A cover is needed for the drive of a swinging arm on a factory robot. Sizes are from the middle of the pedestal below, at the base plate's underside: x right, y rear, z up.

- Base plate: x −61.5 to 86.5, y −118 to 124, 10 mm thick. M3 threads in its right edge at y −100 and 105, z 5.
- Drive: reaches x 81 and z 203, and its stop pins reach y −117 at the front. Its axis is at x 26, z 157 and points to the front.
- The arm swings ahead of y −130, from −52 to 218 degrees, counted from +x towards +z. That keeps it clear of the cable gland, which stands out to y −145. A cable clip on the arm reaches back to y −122.5, and the head at its end passes around the cover, no nearer than 195 mm to the axis.
- The arm's flange is fitted from the front after the cover. It is 62 mm across, with a lug 14 mm wide that reaches 50 mm from the axis, at 118 degrees from +x towards +z.
- The left side stays open for a separate hatch, screwed up to this cover's top with M3 at x −51, y −100 and 105.
- An M16 cable gland sits in the front at x −25, z 30.

Five a year, painted.

The cover only keeps hands and dust off the drive, so 1.5 mm DC01 sheet is enough. I cut one blank by laser and fold front, rear and top from the right-hand side. The bottom stays open to slip over the base plate, and the left for the hatch. The corners have gaps of 0.4 mm and need no welding.

Its front is at y −120, 10 mm behind the arm, 2.5 mm behind the arm's cable clip and, inside, 1.5 mm ahead of the drive's stop pins. Its top is at z 218, about 13 mm above the drive inside.

The flange goes in last, so its opening is shaped like it: a 65 mm round window with a slot at 118 degrees, 22 mm wide and reaching 52 mm from the axis. The lug passes with 4 mm on each side. The slot allows a front in one piece, but left open it would let in dust and a finger, and the lug turns past 3.5 mm behind the sheet. So I close it with a flat plate of the same sheet, deburred and painted like the cover, 50 mm wide and reaching from 29 to 55 mm from the axis. It goes on from outside once the flange is in and before the arm is fitted. Two M3 x 6 button screws with thread lock hold it through 3.4 mm holes, so it comes off only with a tool.

The plate's screws go into M3 threads, tapped in the front after painting. They sit 50 mm from the axis along the slot and 20 mm to each side of its middle. That is 53.9 mm from the axis, while the lug's corners reach only 50.5 mm. The screw heads stay almost 7 mm behind the arm, and its cable clip passes 140 mm from the axis, well outside them.

Two M3 screws hold the right side to the base, and two holes in the top take the hatch. The gland's hole is 16.4 mm. Straight cut edges over 10 mm long are broken by 0.3 mm. The round window, the holes and the short edges are drawn sharp and must be deburred too.

CAD program (build123d, mm):

```python
"""Turn cover."""

from build123d import *

def grid(us, vs):
    return [(u, v) for u in us for v in vs]


def both(half, middle=0):
    return (middle - half, middle + half)


def around(centres, pattern):
    return [(u + du, v + dv) for u, v in centres for du, dv in pattern]


CLEAR = {3: 3.4, 4: 4.5, 5: 5.5, 6: 6.6, 8: 9, 12: 14, 16: 18}
CENTRE = [(0, 0)]
COVER_T = 1.5
EDGE_BREAK = 0.3
CORNER_RELIEF = 10
GLAND_THREAD = 16
PANEL_PLAY = 0.4
TURN_POSE = 8
TOOL_WINDOW = 65
LUG_ANGLE, LUG_W, LUG_R = 110, 14, 50  # the flange's lug meets two padded pins
TURN_X, TURN_Y, TURN_H, TURN_BASE_T = (-63, 88), (-120, 126), 218, 10
TURN_AXIS, TURN_SCREW_YS, TURN_GLAND = (26, -76, 157), (-100, 105), (-25, 30)
TURN_HATCH_HOLES = grid([12], TURN_SCREW_YS)
SLOT_PLATE_HOLES, M3_CORE = grid([50], both(20)), 2.5  # along and across the lug's slot, outside the lug's path
WAYS = {"+x": (1, 0, 0), "-x": (-1, 0, 0), "+y": (0, 1, 0), "-y": (0, -1, 0), "+z": (0, 0, 1), "-z": (0, 0, -1)}
FACING_FRONT = Rot(90, 0, 0)
FLOOR = Pos(0, 0, 0)


def seats(way, level, points=CENTRE, frame=FLOOR):
    """Places on a face that looks toward `way`; the points are given in the other two axes."""
    k = "xyz".index(way[1])
    return [frame * Plane((*p[:k], level, *p[k:]), WAYS["+y" if k == 0 else "+x"], WAYS[way]).location for p in points]


def across(axis, level):
    return {"x": Plane.YZ.offset(level), "y": Plane.XZ.offset(-level), "z": Plane.XY.offset(level)}[axis]


def block(x, y, z, mode=Mode.ADD):
    with Locations((sum(x) / 2, sum(y) / 2, sum(z) / 2)):
        Box(abs(x[1] - x[0]), abs(y[1] - y[0]), abs(z[1] - z[0]), mode=mode)


def boss(axis, span, d, points=CENTRE, mode=Mode.ADD):
    with Locations(*seats("+" + axis, sum(span) / 2, points)):
        Cylinder(d / 2, abs(span[1] - span[0]), mode=mode)


def holes(axis, span, d, points=CENTRE):
    boss(axis, span, d, points, Mode.SUBTRACT)


def blind(places, d, depth):
    with Locations(*places):
        Cylinder(d / 2, depth, align=(Align.CENTER, Align.CENTER, Align.MAX), mode=Mode.SUBTRACT)


def folded(axis, span, path, t):
    """A strip bent at an inner radius of one thickness; the metal lies to the left of the path."""
    face = [Vector(*p) for p in path]
    runs = [(b - a).normalized() for a, b in zip(face, face[1:])]
    lefts = [Vector(-run.Y, run.X) for run in runs]
    back = [p + (m + n) * (t / (1 + m.dot(n))) for p, m, n in zip(face, lefts[:1] + lefts, lefts + lefts[-1:])]
    with BuildSketch(across(axis, span[0])) as section:
        Polygon(*face, *back[::-1], align=None)
        for k in range(1, len(face) - 1):
            inner, outer = (back[k], face[k]) if lefts[k - 1].dot(runs[k]) > 0 else (face[k], back[k])
            fillet(section.vertices().sort_by_distance(inner)[0], t)
            fillet(section.vertices().sort_by_distance(outer)[0], 2 * t)
    extrude(section.sketch, span[1] - span[0], dir=WAYS["+" + axis])


def pan(floor, x, y, z, t, without=()):
    """A folded box of these outer sizes: its floor on one side, open opposite, with corner gaps of 0.4."""
    size, deep = {"x": x, "y": y, "z": z}, floor[1]
    bottom, rim = size[deep][::-1] if floor[0] == "+" else size[deep]
    flat = (bottom + (2 * t if rim > bottom else -2 * t), rim)
    for wall in (w for w in WAYS if w[1] != deep and w not in without):
        along = next(a for a in "xyz" if a not in (deep, wall[1]))
        face, inward = (size[wall[1]][1], -t) if wall[0] == "+" else (size[wall[1]][0], t)
        bend, ear = ([end + (0 if sign + along in without else way * inset) for end, sign, way in zip(size[along], "-+", (1, -1))] for inset in (2 * t, t + 0.3))
        path = [(sum(size[wall[1]]) - face - 2 * inward * (("-" if wall[0] == "+" else "+") + wall[1] not in without), bottom), (face, bottom), (face, rim)]
        path = path if wall[1] < deep else [p[::-1] for p in path]
        turns_left = (Vector(*path[1]) - Vector(*path[0])).cross(Vector(*path[2]) - Vector(*path[1])).Z > 0
        folded(along, bend, path if turns_left else path[::-1], t)
        block(**{along: ear, deep: flat, wall[1]: (face, face + inward)})


def break_edges(t, size):
    """Chamfers a sheet's straight cut edges on both faces where they are over 10 long; round and shorter ones stay as cut, and a size of 0 leaves all as cut."""
    if size:
        rims = [face for face in faces() if 2 * face.area < t * sum(edge.length for edge in face.edges())]
        chamfer([edge for rim in rims for edge in rim.edges().filter_by(GeomType.LINE) if edge.length > CORNER_RELIEF], size)


def turn_cover_seats(inset=0):
    points = grid(TURN_SCREW_YS, [TURN_BASE_T / 2])
    return seats("+x", TURN_X[1] - inset, points) + seats("-x", TURN_X[0] + inset, points)


edge_break = EDGE_BREAK

with BuildPart() as cover:
    pan("+x", TURN_X, TURN_Y, (0, TURN_H), COVER_T, without=["-z"])
    holes("z", both(5, TURN_H), CLEAR[3], around([(TURN_X[0], 0)], TURN_HATCH_HOLES))
    holes("y", both(5, TURN_Y[0]), TOOL_WINDOW, [TURN_AXIS[::2]])
    slot = Pos(TURN_AXIS[0], TURN_Y[0], TURN_AXIS[2]) * FACING_FRONT * Rot(0, 0, TURN_POSE + LUG_ANGLE)
    with Locations(slot):
        Box(LUG_R + 2, LUG_W + 8, 10, align=(Align.MIN, Align.CENTER, Align.CENTER), mode=Mode.SUBTRACT)  # lets the flange's lug in, behind the arm
    blind(seats("+z", 0, SLOT_PLATE_HOLES, slot), M3_CORE, COVER_T)  # tapped M3 for the plate that closes the slot once the flange is in
    holes("y", both(5, TURN_Y[0]), GLAND_THREAD + PANEL_PLAY, [TURN_GLAND])
    blind(turn_cover_seats()[:2], CLEAR[3], COVER_T)
    break_edges(COVER_T, edge_break)

result = cover.part
```
